- A loose stop piece that lets a robot joint turn a little more than half a turn each way before it is blocked.
- It slides in an arc pocket of the housing at radius 24: 5 wide, 7 deep, round ends, the middle line ending 30.3° to each side.
- The pocket's upper 3.5 mm are a ring groove, 5.4 wide, that runs all round.
- A flange turns 1 mm above the housing's face. Its 4 mm pin, also at radius 24, reaches 3 mm into the groove.
- Coming from either side, the pin must be stopped 4° past the pocket's middle.
- Peak torque is 10 N m, or 420 N at the pin.
- Greased; it must not jam or fall out.
- Number a year: four.

The length follows from the angles. Let the dog reach A degrees each way along its arc. With 0.1 mm of play per side it is 4.8 wide, and touches the pin when their centres are 4.4 mm apart, which is 10.5°. It can slide 30.5 - A, and the pin trails it by A + 10.5. The pin therefore stops 20 - 2A past the middle. For 4°, A is 8.

So the dog is a piece of ring at radius 24, spanning 16° plus round ends that fit the pocket's. It is 7.7 high, standing 0.8 out of the housing. That leaves 0.1 at the floor and 0.2 under the flange, which keeps it in.

Below the groove 3.4 mm of it are guided. There 420 N press on 4.8 x 3.4 mm, or 26 MPa on the mean. The pin pushes above the guided part, so the dog leans, and the upper edge of the pocket's end bears the most. If only a fifth of the height bore, that would be 130 MPa, and the housing's 7075-T6 yields at about 500. It is milled from 303 stainless bar and tumbled, so that no edge digs into the pocket.

CAD program (CadQuery, mm):

```python
"""Twist stop dog, drawn about the joint's axis; z = 0 is the housing's face, and z runs down into the pocket."""

import math
import cadquery as cq

TURN_STOPS = {"Twist": {"pin": (4, 10, 4), "r": 24, "width": 5, "arc": 8}}
DOG_SINK = 3.5
DOG_PLAY = 0.1


def arc_slot(plane, r, start, end, width):
    """A slot with round ends along an arc about the origin."""
    def on(q, angle, ahead=0):
        a = math.radians(angle)
        return (q * math.cos(a) - ahead * math.sin(a), q * math.sin(a) + ahead * math.cos(a))

    half, middle = width / 2, (start + end) / 2
    return (
        plane.moveTo(*on(r + half, start))
        .threePointArc(on(r + half, middle), on(r + half, end))
        .threePointArc(on(r, end, half), on(r - half, end))
        .threePointArc(on(r - half, middle), on(r - half, start))
        .threePointArc(on(r, start, -half), on(r + half, start))
        .close()
    )


def ring_groove_depth(stop):
    return stop["pin"][2] - 0.5


stop = TURN_STOPS["Twist"]

z0 = 2 * DOG_PLAY - 1
z1 = ring_groove_depth(stop) + DOG_SINK - DOG_PLAY

dog = arc_slot(
    cq.Workplane("XY").workplane(offset=z0), stop["r"], -stop["arc"], stop["arc"], stop["width"] - 2 * DOG_PLAY
).extrude(z1 - z0)

result = dog
```
